- Keeps two push-in hose adapters seated in a glass cell's tapered ports, by holding down the spring on each.
- Lies on the flat end of a round cap, 36 across. Datum: the cap's middle.
- Adapters at x ±8; each has a neck of 5 that must pass through and stay free to move along its axis.
- Springs, 7 outside and 5.4 inside, push up round each neck with 22 N.
- M3 threads in the cap at x ±15.
- The cap sits in a pocket 48 wide and may shift 4.2 mm either way.
- Sample drips, frequent wiping.
- 800 a year.

Two springs push with 44 N in all, and the plate must span them between two screws. A flat strip is enough: 2 mm 5052 aluminium, laser-cut, tumbled so that its edges don't catch a finger or a cloth, and anodised against drips.

The neck holes are 5.3. That leaves the adapters free to follow their springs, yet is smaller than the spring's inside, so the whole end coil bears on metal.

The outline is a slot shape, 39 x 11, which stays inside the pocket when the cap shifts by 4.2. Beside each neck hole 2.85 of metal remains either side. With 22 N acting 7 from its screw, the stress there is 22 x 7 / (5.7 x 2² / 6) = 41 MPa, far below the alloy's yield. Two 3.4 holes take the screws.

CAD program (build123d, mm):

```python
"""Lock plate."""

from build123d import *

CLEAR = {3: 3.4, 4: 4.5, 5: 5.3}
SHEET = 2
CELL_PORT = 8
LOCK_PLATE, LOCK_BOLTS = (39, 11), [(-15, 0), (15, 0)]
ADAPTER_NECK = 5
CUT = Mode.SUBTRACT
CELL_PORTS = [(-CELL_PORT, 0), (CELL_PORT, 0)]

with BuildPart() as plate:
    with BuildSketch():
        SlotOverall(*LOCK_PLATE)
        with Locations(*CELL_PORTS):
            Circle(ADAPTER_NECK / 2 + 0.15, mode=CUT)
        with Locations(*LOCK_BOLTS):
            Circle(CLEAR[3] / 2, mode=CUT)
    extrude(amount=SHEET)

result = plate.part
```
